Design the bottom closure of a small bench stand. It carries a steel ballast and passes the weight to three feet: 20 N in use, 70 N when somebody leans on the stand. Datum: the axis and the closure's lowest face.

The ballast's underside is flat at height 12.5 out to 32 mm towards each of three lobes, then bends down 14° round an 8 mm radius. Each lobe ends 75 mm out, slotted 10 mm wide round a point 68 mm out; stop the ballast turning there, against 2 N m.

The shell's recess has three tips of 12.8 mm radius centred 76 mm out, waisted to 38.8, with 1° draft. Its 6 mm bosses end at height 6, 68 mm out, drilled for 2.9 × 9.5 screws with 5.5 mm heads. The feet are self-adhesive rubber, 12 mm across, 81 mm out.

Ethanol and bleach reach it. 5,000 a year.

The feet decide the material. Their adhesive lets go of polypropylene but holds on ABS, so the cover is injection moulded in ABS, 2 mm thick, with a straight pull.

Its inner face follows the ballast: a flat crown and three slopes of 14°, running out to flat tips. The steel ends 6 mm short of the feet's centres, so the tips also bend; strength and ethanol on stressed ABS are to be tested. The outline stays 0.2 mm clear of the shell's recess.

Three towers, 9.4 mm at the top, rise into the ballast's slots and meet the shell's bosses there. They take the screws and stop the ballast turning; 2 N m at 68 mm is about 10 N on each. A 6.4 mm pocket in each tower seats the screw head 4.4 mm up, clear of the bench, and 7.9 mm of screw bites into the boss.

Foot seats, 12.4 mm across and 0.5 mm deep, place the feet.

The part in FreeCAD (millimetres):

```python
"""Base cover."""

import math
import FreeCAD as App
import Part
from FreeCAD import Vector

DRAFT = 1
LOBES = 3
LOBE_R, TIP_R, WAIST_R = 76, 14, 40
SKIRT_H = 14
BOSS_R = 68
BOSS_Z = 6
SKIRT_LAP = 1.2  # what the recess leaves of the shell's skirt, its outer wall
KNEE_R = 32
BEND = 14
BEND_R = 8
COVER_T, COVER_PLAY, ARCH_H = 2, 0.2, 10.5
SCREW_HOLE, POCKET_D, TOWER_D, SCREW_SEAT = 3.2, 6.4, 9.4, 4.4
FOOT_R, FOOT_SEAT_D, FOOT_SEAT = 81, 12.4, 0.5


def tan(degrees):
    return math.tan(math.radians(degrees))


def polar(r, degrees, z=0):
    return Vector(r * math.cos(math.radians(degrees)), r * math.sin(math.radians(degrees)), z)


def lobed_plan(lobe_r, tip_r, waist_r, z):
    """Three round tips, joined by hollow arcs that touch them."""
    side_r = (lobe_r**2 - lobe_r * waist_r + waist_r**2 - tip_r**2) / (lobe_r + 2 * tip_r - 2 * waist_r)
    tip, half = Vector(lobe_r, 0, 0), 180 / LOBES
    left = tip + (polar(waist_r + side_r, half) - tip).normalize() * tip_r
    right = Vector(left.x, -left.y, 0)
    next_right = App.Rotation(Vector(0, 0, 1), 2 * half).multVec(right)
    points = [right, Vector(lobe_r + tip_r, 0, 0), left, polar(waist_r, half), next_right]
    edges = []
    for k in range(LOBES):
        turn = App.Rotation(Vector(0, 0, 1), 2 * half * k)
        lobe = [turn.multVec(p) + Vector(0, 0, z) for p in points]
        edges.append(Part.Arc(*lobe[:3]).toShape())
        edges.append(Part.Arc(*lobe[2:]).toShape())
    return Part.Wire(edges)


def under_cover(level):
    """All that lies under the base cover, or under a face so far above its underside: a flat middle, and three slopes down to flat tips."""
    knee = KNEE_R + (BEND_R - COVER_T + level) * tan(BEND / 2)
    half = 180 / LOBES
    sections = []
    for z, r in ((level, knee + ARCH_H / tan(BEND)), (level + ARCH_H, knee)):
        corner_r = r / math.cos(math.radians(half))
        corners = [polar(corner_r, half + 2 * half * k, z) for k in range(LOBES)]
        sections.append(Part.makePolygon(corners + corners[:1]))
    arch = Part.makeLoft(sections, True, False)
    knees = [e for e in arch.Edges if e.CenterOfMass.z > level + ARCH_H - 0.01]
    arch = arch.makeFillet(BEND_R - COVER_T + level, knees)
    base = Part.makeCylinder(3 * LOBE_R, SKIRT_H, Vector(0, 0, level - SKIRT_H))
    return arch.fuse(base).removeSplitter()


def cover_outline(inset):
    """The skirt's outline, inset, as a drafted solid that reaches up to the cover's inner face."""
    top_inset = inset + SKIRT_H * tan(DRAFT)
    outline = Part.makeLoft([
        lobed_plan(LOBE_R, TIP_R - inset, WAIST_R - inset, 0),
        lobed_plan(LOBE_R, TIP_R - top_inset, WAIST_R - top_inset, SKIRT_H),
    ], True, True)
    return outline.common(under_cover(COVER_T))


angles = [360 / LOBES * k for k in range(LOBES)]

cover = cover_outline(SKIRT_LAP + COVER_PLAY)
towers = [
    Part.makeCone(TOWER_D / 2 + BOSS_Z * tan(DRAFT), TOWER_D / 2, BOSS_Z, polar(BOSS_R, a))
    for a in angles
]
cover = cover.multiFuse(towers).removeSplitter()
cover = cover.cut(under_cover(0))
for a in angles:
    cover = cover.cut(Part.makeCone(POCKET_D / 2 + SCREW_SEAT * tan(DRAFT), POCKET_D / 2, SCREW_SEAT, polar(BOSS_R, a)))
    cover = cover.cut(Part.makeCylinder(SCREW_HOLE / 2, SKIRT_H + 2, polar(BOSS_R, a, -1)))
for a in angles:
    cover = cover.cut(Part.makeCylinder(FOOT_SEAT_D / 2, FOOT_SEAT, polar(FOOT_R, a)))

result = cover.removeSplitter()
Part.show(result)
```
